Please draw the lid that holds a robot's cable conduit on top of its base. Conduit and cables come as a finished loom with plugs on the end, and the lid travels with them.

All positions are from the shoulder axis, going back. The base has an opening from 78 to 121 mm, 29 mm to each side. Round it runs a seat 4 mm below the base's top face, from 69.7 to 122.3 mm and 46.3 mm to each side, with 5.3 mm corners and with M4 threads at 100 and 112 mm, 38 mm to each side. The lid should finish flush. The conduit fitting stands at 100 mm, on the middle line: M32 x 1.5 thread, 12 mm long, 49 mm shoulder above, 6 mm nut below. The conduit weighs about 1 kg and sways with the arm. Indoor use, 300 a year.

It is a flat piece with five holes, so it is laser-cut from 5052 sheet and powder coated to match the base. No tool is needed.

Flush with a 4 mm seat means 4 mm sheet. With the 6 mm nut that makes 10 mm, inside the fitting's 12 mm of thread. The outline is 52 x 92 mm with 5 mm corners, 0.3 mm clear of the recess all round, so it drops in easily. The four screws clamp it against the conduit's sideways shove.

The fitting's hole is 32.4 mm, and 5.8 mm of plate remains behind it. The four screw holes are 4.5 mm. With the lid off, the whole opening is free for the loom's plugs, so none has to pass the round hole.

CAD program (build123d, mm):

```python
"""Base top plate."""

from collections import namedtuple
from build123d import *

CLEAR = {3: 3.4, 4: 4.5, 5: 5.5, 6: 6.6, 8: 9}
PLATE = 4


def both_sides(*points):
    return [(x, side * y) for x, y in points for side in (-1, 1)]


CONDUIT_X = 100
Window = namedtuple("Window", "u0 u1 half corner")
TOP_PLATE = Window(70, 122, 46, 5)
TOP_PLATE_HOLES = both_sides((100, 38), (112, 38))
GLAND_THREAD = 32
PANEL_PLAY = 0.4


def discs(points, diameter, z=0, plane=Plane.XY):
    with BuildSketch(plane.offset(z)) as sketch:
        with Locations(*points):
            Circle(diameter / 2)
    return sketch.sketch


def window(size, z=0, plane=Plane.XY, grow=0):
    with BuildSketch(plane.offset(z)) as sketch:
        with Locations(((size.u0 + size.u1) / 2, 0)):
            Rectangle(size.u1 - size.u0 + 2 * grow, 2 * (size.half + grow))
        if size.corner:
            fillet(sketch.vertices(), size.corner + grow)
    return sketch.sketch


def holes(points, diameter, z0, z1, plane=Plane.XY):
    extrude(discs(points, diameter, z0, plane), z1 - z0, mode=Mode.SUBTRACT)


with BuildPart() as plate:
    extrude(window(TOP_PLATE), PLATE)
    holes([(CONDUIT_X, 0)], GLAND_THREAD + PANEL_PLAY, 0, PLATE)
    holes(TOP_PLATE_HOLES, CLEAR[4], 0, PLATE)

result = plate.part
```
